A bare copper comb ties together three terminals at the end of a 400 V contactor. Cover everything of it that stands outside the housing, and close the three cable openings there, which stay unused. One per starter, 20,000 a year.

Zero is the comb's middle plane at the housing's end face, on the middle pole; x across, y out of the housing, z forwards.

The comb is 1.5 mm thick. Its spine is 27.6 mm long and lies at y 0.9 to 6.5. Three prongs, 5 mm wide and 11.3 mm apart, run from it into the housing, where screw clamps hold them. The openings are 10.1 mm wide at the same pitch, and must be covered from z −10 to 14.

The cap carries no load but its own weight. The cabinet is at −5 to 40 °C.

The cap is moulded straight over the comb in flame-retardant, glass-filled nylon. The copper is then sealed in without a joint, and the clamps that hold the prongs hold the cap too.

The body is 33 mm wide and 6.5 mm thick, and reaches y 9.5. That puts 2.7 mm of plastic beyond the spine's ends, 3 mm outside it, 3.5 mm behind and 1.5 mm in front. The outer corners are cut off at 45 degrees.

A thin skirt, about 1.4 mm at its root, lies against the housing's end and runs from z −10.7 to 14.2. It is 32.8 mm wide, and the three openings together span 2 x 11.3 + 10.1 = 32.7 mm, so one skirt closes them all.

The mould parts on the comb's middle plane. Both halves close on the flat prongs, and the body and skirt taper away from that plane, so no slides are needed.

The model, in FreeCAD:

```python
"""Star cap.

Here y counts from the contactor's middle and z from its mounting plane; the brief's zero lies at y 42.5, z 76.75.
"""

from math import radians, tan

import FreeCAD as App
import Part
from FreeCAD import Vector

DRAFT = 0.5
POLE_PITCH = 11.3
SCREW_Y = 31
PAD_TOP = 76
CLAMP_L = 8
SLAB_Y, SLAB_Z, STAR_Y, STAR_Z = (42.6, 47.6), (66, 96.8), 52, (72.5, 79)
LINK_T = 1.5
PRONG_W = 5
PRONG_Z = PAD_TOP + LINK_T / 2
POLES = [POLE_PITCH * i for i in (-1, 0, 1)]


def mirrored(half):
    """An outline from its right half."""
    return half + [(-x, y) for x, y in reversed(half)]


def polygon(outline, z):
    points = [Vector(x, y, z) for x, y in outline]
    return Part.makePolygon(points + points[:1])


def inset(outline, distance):
    """A convex, counterclockwise outline with its sides moved inwards."""
    points = [Vector(x, y, 0) for x, y in outline]
    moved = []
    for i, point in enumerate(points):
        before = (point - points[i - 1]).normalize()
        after = (points[(i + 1) % len(points)] - point).normalize()
        scale = distance / (1 + before.dot(after))
        moved.append((point.x - (before.y + after.y) * scale, point.y + (before.x + after.x) * scale))
    return moved


def prism(outline, start, end):
    """Extrudes an outline that has its full size at start, and narrows towards end."""
    narrow = inset(outline, abs(end - start) * tan(radians(DRAFT)))
    return Part.makeLoft([polygon(outline, start), polygon(narrow, end)], True, True)


def block(x0, x1, y0, y1, start, end):
    return prism([(x0, y0), (x1, y0), (x1, y1), (x0, y1)], start, end)


def pronged_link(places, top):
    """Copper spine with a pointed prong for the box terminal at each of places"""
    x, tip = PRONG_W / 2, SCREW_Y - CLAMP_L / 2 + 0.2
    prong = [(x, SLAB_Y[0] + 0.8), (x, tip + 1.5), (x - 0.8, tip)]
    plan = [(place + u, y) for place in reversed(places) for u, y in mirrored(prong)][1:-1] + [(places[0] - x, top), (places[-1] + x, top)]
    link = Part.Face(polygon(plan, PAD_TOP)).extrude(Vector(0, 0, LINK_T))
    corners = [e for e in link.Edges if e.BoundBox.ZLength > LINK_T / 2]
    return link.makeFillet(0.7, corners)


def make_star_comb():
    return pronged_link(POLES, STAR_Y - 3)


parts = []
for face in STAR_Z:
    parts.append(prism(mirrored([(16.5, SLAB_Y[0]), (16.5, STAR_Y - 2.5), (14, STAR_Y)]), PRONG_Z, face))
for start, end in ((STAR_Z[0] + 1, SLAB_Z[0]), (STAR_Z[1] - 1, 91)):  # cover the terminals' mouths
    parts.append(block(-16.4, 16.4, SLAB_Y[0] + 0.04, SLAB_Y[0] + 1.4, start, end))
cap = parts[0].multiFuse(parts[1:]).removeSplitter()
cap = cap.cut(make_star_comb())

result = cap
Part.show(result)
```
